Design the frame of a snap hook for a flag. One end hangs in a 5.2 mm hole in a 2.5 mm plate. The other holds a grommet with a 10 mm hole in a 5 mm hem, pulling 50 N; the gate gives no help.

Measure from the gate's rivet, along the shut gate. The gate is a 4.6 mm barrel reaching 19.4 mm from the rivet and 2.1 mm behind it, and opens inward. Its hinge slot is 1.6 mm wide and the rivet 1.4 mm. Its free end has an outward slot 3 mm wide, whose 45 degree floor crosses the axis at 17.7 mm and must land on the frame. The tip can wander 0.55 mm sideways. A sprung pusher, tip radius 0.58 mm, bears on the frame with the tip's centre 0.92 mm toward the free end and 1.89 mm inward.

It works outdoors against cloth. Limit 5 g; 60,000 a year.

An open hook is loaded in bending, so the wire size comes first. With the pull about 10 mm off the centreline, 4 mm wire sees 80 MPa, near 100 MPa with curvature and tension; 6061-T6 yields at about 240 MPa. It weighs about 3 g, where steel would weigh 9 g.

The wire is bent soft, in one plane. A wide bow of 10 mm radius hangs in the plate, and a 6 mm radius eye takes the grommet through a 5.8 mm throat. The waist's 4 mm radius leaves 2 mm inside the bend.

Both ends are pressed flat, then sized to 1.5 mm and trimmed. The nose has a 45 degree land for the gate, with 0.6 mm bevels that steer a wandering tip into its slot. The tongue has a 1.5 mm rivet hole and a notch of 0.6 mm radius for the pusher. The frame is then solution treated and aged, polished and bright anodised, so that cloth slides over it.

The part in CadQuery (millimetres):

```python
"""Hook frame. x runs along the shut gate toward the eye, y inward from the gate; the gate's rivet is at x = 19.2, not at the origin."""

from math import acos, cos, degrees, radians, sin
import cadquery as cq


def polar(length, angle):
    """The vector of this length at this angle from +x."""
    return cq.Vector(length * cos(radians(angle)), length * sin(radians(angle)), 0)


WIRE_D = 4
BOW_R = 10
EYE_R = 6
WAIST_R = 4  # the tightest bend that the wire bears
PEAR_ANGLE = 23.5  # between gate and back
EYE_AT = cq.Vector(29.4, 4.7, 0)
NOSE_ANGLE = 25  # the bow ends this much short of the gate's line
FLAT_T, FLAT_W, FLAT_RUN = 0.4 * WIRE_D, 1.96 * WIRE_D, 1.2 * WIRE_D  # the ends as pressed, before trimming
NOSE_FLAT, TONGUE_FLAT = 3.6, 2.5
END_T = 1.5  # nose and tongue, as sized
FLATS_FROM, FLATS_TO = -2.6, 22.6  # feet of the two 45 degree ramps
TRIM = 2.1  # from the wire's middle to the trimmed edges
NOSE_Y = 1.9  # the nose's outer edge
NOSE_TIP = 2.8
LAND_X = 1.5  # where the nose's 45 degree land crosses the gate's axis
LEAD_IN = 0.6  # bevels on the land steer the closing gate
HORN_Y = 2.7
HORN_L = 0.25
PIVOT = cq.Vector(19.2, 0, 0)
PIVOT_D = 1.5
TONGUE_R = 1.5
NOTCH_R, NOTCH_ANGLE, HORN_ANGLE = 0.6, 64, 45  # the pusher's seat
BACK_WAY = polar(1, -PEAR_ANGLE)
BOW_AT = cq.Vector(0, BOW_R, 0)
BOW_BEND = 180 + PEAR_ANGLE - NOSE_ANGLE
BACK_BEND = degrees(acos((BOW_R + WAIST_R - BACK_WAY.cross(EYE_AT - BOW_AT).z) / (EYE_R + WAIST_R)))
TONGUE_BEND = degrees(acos((EYE_AT.y + WAIST_R) / (EYE_R + WAIST_R)))
BACK_L = BACK_WAY.dot(EYE_AT - BOW_AT) - (EYE_R + WAIST_R) * sin(radians(BACK_BEND))
NOSE_ROOT = BOW_AT + polar(BOW_R, -90 - NOSE_ANGLE)
NOSE_WAY = polar(1, -NOSE_ANGLE)
TONGUE_ROOT = cq.Vector(EYE_AT.x - (EYE_R + WAIST_R) * sin(radians(TONGUE_BEND)), 0, 0)
GATE_HEEL = 2.1  # behind the rivet


def nose_edge():
    """The nose's trimmed edge, from the bow's outside round the tip and up the land; its inner edge stays as pressed."""
    across = polar(TRIM, 90 - NOSE_ANGLE)
    return (
        cq.Workplane("XY")
        .polyline([
            NOSE_ROOT - across,
            (FLATS_FROM, -NOSE_Y),
            (NOSE_TIP, -NOSE_Y),
            (NOSE_TIP, LAND_X - NOSE_TIP),
            (LAND_X - WIRE_D, WIRE_D),
            NOSE_ROOT + across,
        ])
        .close()
    )


def tongue_edge():
    """The tongue's trimmed edge, from its outside round the rivet, through the notch and over the horn."""
    end = PIVOT + polar(TONGUE_R, 180 - NOTCH_ANGLE)
    notch = PIVOT + polar(TONGUE_R + NOTCH_R, 180 - NOTCH_ANGLE) + polar(NOTCH_R, HORN_ANGLE)
    horn = notch + polar(HORN_L, 90 + HORN_ANGLE)
    return (
        cq.Workplane("XY")
        .moveTo(PIVOT.x - TONGUE_R, 0)
        .threePointArc(PIVOT + polar(TONGUE_R, 180 - NOTCH_ANGLE / 2), end)
        .tangentArcPoint(notch, relative=False)
        .lineTo(horn.x, horn.y)
        .lineTo(horn.x, HORN_Y)
        .lineTo(PIVOT.x + GATE_HEEL, HORN_Y)
        .tangentArcPoint((TONGUE_ROOT.x, TRIM), relative=False)
        .lineTo(TONGUE_ROOT.x, -TRIM)
        .lineTo(PIVOT.x - TONGUE_R, -TRIM)
        .close()
    )


bow_end = BOW_AT + polar(BOW_R, 90 - PEAR_ANGLE)
back_end = bow_end + BACK_WAY * BACK_L
path = (
    cq.Workplane("XY")
    .moveTo(NOSE_ROOT.x, NOSE_ROOT.y)
    .threePointArc(BOW_AT + polar(BOW_R, -90 - NOSE_ANGLE - BOW_BEND / 2), bow_end)
    .lineTo(back_end.x, back_end.y)
    .tangentArcPoint(EYE_AT + polar(EYE_R, 90 - PEAR_ANGLE + BACK_BEND), relative=False)  # waist
    .tangentArcPoint(EYE_AT + polar(EYE_R, -90 - TONGUE_BEND), relative=False)  # eye
    .tangentArcPoint(TONGUE_ROOT, relative=False)
)
frame = cq.Workplane(cq.Plane(NOSE_ROOT, (0, 0, 1), NOSE_WAY)).circle(WIRE_D / 2).sweep(path)

for root, way, flat, edge in (
    (NOSE_ROOT, NOSE_WAY, NOSE_FLAT, nose_edge()),
    (TONGUE_ROOT, cq.Vector(-1, 0, 0), TONGUE_FLAT, tongue_edge()),
):
    # the end is pressed flat, then trimmed
    end = (
        cq.Workplane(cq.Plane(root, (0, 0, 1), way))
        .circle(WIRE_D / 2)
        .workplane(offset=FLAT_RUN)
        .rect(FLAT_T, FLAT_W)
        .workplane(offset=flat)
        .rect(FLAT_T, FLAT_W)
        .loft(ruled=True)
        .intersect(edge.extrude(WIRE_D, both=True))
    )
    frame = frame.union(end)

# the faces that the gate straddles
straddle = (
    cq.Workplane("XZ")
    .polyline([
        (FLATS_FROM, END_T / 2),
        (FLATS_TO, END_T / 2),
        (FLATS_TO + WIRE_D / 2, (END_T + WIRE_D) / 2),
        (FLATS_FROM - WIRE_D / 2, (END_T + WIRE_D) / 2),
    ])
    .close()
    .extrude(WIRE_D, both=True)
)
frame = frame.cut(straddle).cut(straddle.mirror("XY"))

# the land's lead-in
lead_in = (
    cq.Workplane(cq.Plane((LAND_X, 0, 0), (1, 1, 0), (1, -1, 0)))
    .center(LEAD_IN / 2, (END_T + LEAD_IN) / 2)
    .polygon(4, 4 * LEAD_IN)
    .extrude(WIRE_D + 1, both=True)
)
frame = frame.cut(lead_in).cut(lead_in.mirror("XY"))

rivet_hole = cq.Workplane("XY").center(PIVOT.x, PIVOT.y).circle(PIVOT_D / 2).extrude(WIRE_D, both=True)
result = frame.cut(rivet_hole)
```
